A column of 45 kg travels along our dispensing machine. This beam carries its rail and drive rack across one frame, 1,280 mm long. Four a machine, 160 a year.

Datum: the frame's left side and the rail's middle line. The beam rests on 2 mm shims on cross tubes at 15 and 1,265 mm, each with an M6 nut 17 mm in front of the line. Under each screw's head goes an oblong steel washer, 20 x 12 x 4 mm. The frames are welded and not machined. Allow 5 mm each way along and 1 mm across; rail and rack will set the line.

On top goes a rail 20 wide with M5 screws at 30, 90 and 150, then every 60 from 170 to 1,250. Behind, its face 30 from the line, goes a rack 15 high, tapped M5, every 160 from 100 to 1,220, 20.5 above the beam's underside. In the first frame the rail only begins at 160, and an end stop before it takes two M6 screws at 104, 15 either side of the line; it may be hit with 2,800 N.

The column's weight comes at mid-span, 625 mm from either support. Extruded 6063 tube, 60 x 40 x 6 mm, is straight as bought and needs no coat. Its second moment is about 231,000 mm⁴, so 450 N bends it by about 1.1 mm, before the steel rail helps. The 6 mm wall takes M5 and M6 threads directly.

The frame's scatter goes into the ends. An 18 x 8 mm slot in the lower wall gives an M6 screw the float asked for. Above it, a 23 x 13 mm opening lets screw and washer in. That opening ends 0.5 mm short of the rail, so the beam can be set with the rail in place.

The rack is screwed from the front: 9 mm holes in the front wall pass the heads, and 5.5 mm holes in the rear wall carry them. All beams have the end stop's two threads, which keeps them one part. Each is 1,279 mm long, which leaves 1 mm between neighbours.

The model, in CadQuery:

```python
"""Floor beam. x = 0 is the frame's left side, y = 0 the rail's middle line, and z = 0 the beam's mid-height, 20 above its underside."""

import cadquery as cq


def grid(xs, ys):
    return [(x, y) for x in xs for y in ys]


def about(centre, across, high):
    """The corners of a rectangular hole pattern."""
    return grid(sorted({centre[0] - across / 2, centre[0] + across / 2}), sorted({centre[1] - high / 2, centre[1] + high / 2}))


CLEAR = {3: 3.4, 4: 4.5, 5: 5.5, 6: 6.6, 8: 9, 10: 11}
BAYS = 4
BAY = 1280
KIOSK = 790
KIOSK_X = BAYS * BAY
BASE_Z = 50  # underside of the frames
POST_W = 30
TUBE_H = 60
TUBE_R = 2
DECK_Z = BASE_Z + TUBE_H
OPENING, SHELF_PLAY = BAY - 2 * POST_W, (0.5, 2.5)  # left and right of a shelf, for the coats and the welded frame's scatter
SHELF_W = OPENING - sum(SHELF_PLAY)
SHELF_X = POST_W + SHELF_PLAY[0] + SHELF_W / 2
COMB = 35
SLOTS = 34
PARK_X, FIRST_LANE_X = KIOSK_X + 235, round(SHELF_X - (SLOTS / 2 - 3) * COMB)
PARK_OVERRUN, LANE_OVERRUN = 10, 30  # from the outermost working places to the buffers
X_TRAVEL = PARK_X - FIRST_LANE_X + LANE_OVERRUN
BEAM_W, BEAM_H, BEAM_WALL, BEAM_FACE = 60, 40, 6, 343
SHIM_T, BEAM_SLOT, BEAM_ACCESS = 2, (18, 8, 3), (23, 13, 5)  # a beam floats on its welded frame: 5 each way along it, 1 across, and 2 in height by its shims
FLOOR_BEAM_Z = DECK_Z + SHIM_T
X_RAIL_Y, X_RAIL_Z = BEAM_FACE - BEAM_W / 2, FLOOR_BEAM_Z + BEAM_H
FLOOR_FIX_Y = X_RAIL_Y - 17
FRAMES = [(k * BAY, BAY) for k in range(BAYS)] + [(KIOSK_X, KIOSK)]
X_RAIL_FROM, X_RAIL_REST, X_RACK_FROM, X_RACK_REST = 160, 500, 340, 320
X_RACK = 15
X_RACK_HOLES = 160
WHEEL_HUB = (38, 10)
GUIDES = {20: ((20, 17.5, 14.6, 60, 5, 9.5, 8.5), (30, 4.6, 44, 77.5, 36, 32, 6)),
          15: ((15, 15, 11, 60, 4, 7.5, 5.3), (28, 4.3, 34, 61.4, 26, 26, 5)),
          12: ((12, 8, 10, 25, 3, 6, 4.5), (13, 3, 27, 45.4, 20, 20, 3.5))}
BUFFER_H = 30
TROLLEY_U = (55, 410)
TROLLEY_Z = X_RAIL_Z + GUIDES[20][1][0]
STUB_END = 67


def drill(body, face, d, depth, points):
    return body.cut(face.pushPoints(points).circle(d / 2).extrude(-depth))


def rail_holes(size, length, start=0):
    pitch = GUIDES[size][0][3]
    gaps = (length - 20) // pitch
    return [start + length / 2 + pitch * (k - gaps / 2) for k in range(gaps + 1)]


def rack_holes(length):
    return range(X_RACK_HOLES // 2, length, X_RACK_HOLES)


def in_frame(width, points):
    """Of places along the machine, those that a bay's piece or the kiosk's must have; the bays' pieces are all alike."""
    return sorted({(x % BAY, *rest) for x, *rest in points if (x < KIOSK_X) == (width == BAY)})


X_STOPS = (PARK_X - X_TRAVEL + TROLLEY_U[0] - BUFFER_H, PARK_X + PARK_OVERRUN + TROLLEY_U[1] + BUFFER_H)
X_STOP_HOLES = about((40, 0), 0, 30)
X_RAILS, X_RACKS = ([(first + x0, BAY if width == BAY else rest) for x0, width in FRAMES]
                    for first, rest in ((X_RAIL_FROM, X_RAIL_REST), (X_RACK_FROM, X_RACK_REST)))
X_RAIL_FIX = [x for start, length in X_RAILS for x in rail_holes(20, length, start)]
X_RACK_FIX = [start + x for start, length in X_RACKS for x in rack_holes(length)]
WHEEL_OUT = STUB_END - WHEEL_HUB[1] - X_RACK / 2
LOW_RACK_Z = TROLLEY_Z - WHEEL_OUT


def beam_ends(width, y):
    return about((width / 2, y), width - POST_W, 0)


def beam_fixings(body, top, width, y):
    """A slot at each end, and a wider one in the wall opposite that lets screw, washer and key in."""
    for (long, wide, r), depth in ((BEAM_ACCESS, BEAM_WALL), (BEAM_SLOT, BEAM_H)):
        body = body.cut(top.pushPoints(beam_ends(width, y)).rect(long, wide).extrude(-depth).edges("|Z").fillet(r))
    return body


def rack_fixings(body, front, width, deep, z):
    places = in_frame(width, [(x, z) for x in X_RACK_FIX])
    body = drill(body, front, CLEAR[8], BEAM_WALL, places)  # lets the screws' heads in
    return drill(body, front, CLEAR[5], deep, places)


def stop_fixings(body, top, width, stops, pattern):
    places = in_frame(width, [(x + side * dx, y) for x, side in zip(stops, (-1, 1)) for dx, y in pattern])
    return drill(body, top, 6, BEAM_WALL, places)


width = BAY
top = cq.Workplane("XY", origin=(0, 0, BEAM_H / 2))
front = cq.Workplane("XZ", origin=(0, -BEAM_W / 2, 0))
end = cq.Workplane("YZ", origin=(0.5, 0, 0))

beam = (
    end.rect(BEAM_W, BEAM_H).extrude(width - 1)
    .edges("|X").fillet(TUBE_R)
    .cut(end.rect(BEAM_W - 2 * BEAM_WALL, BEAM_H - 2 * BEAM_WALL).extrude(width - 1))
)
beam = beam_fixings(beam, top, width, FLOOR_FIX_Y - X_RAIL_Y)
beam = rack_fixings(beam, front, width, BEAM_W, LOW_RACK_Z - FLOOR_BEAM_Z - BEAM_H / 2)
beam = stop_fixings(beam, top, width, X_STOPS, X_STOP_HOLES)
beam = drill(beam, top, 5, BEAM_WALL, in_frame(width, [(x, 0) for x in X_RAIL_FIX]))

result = beam
```
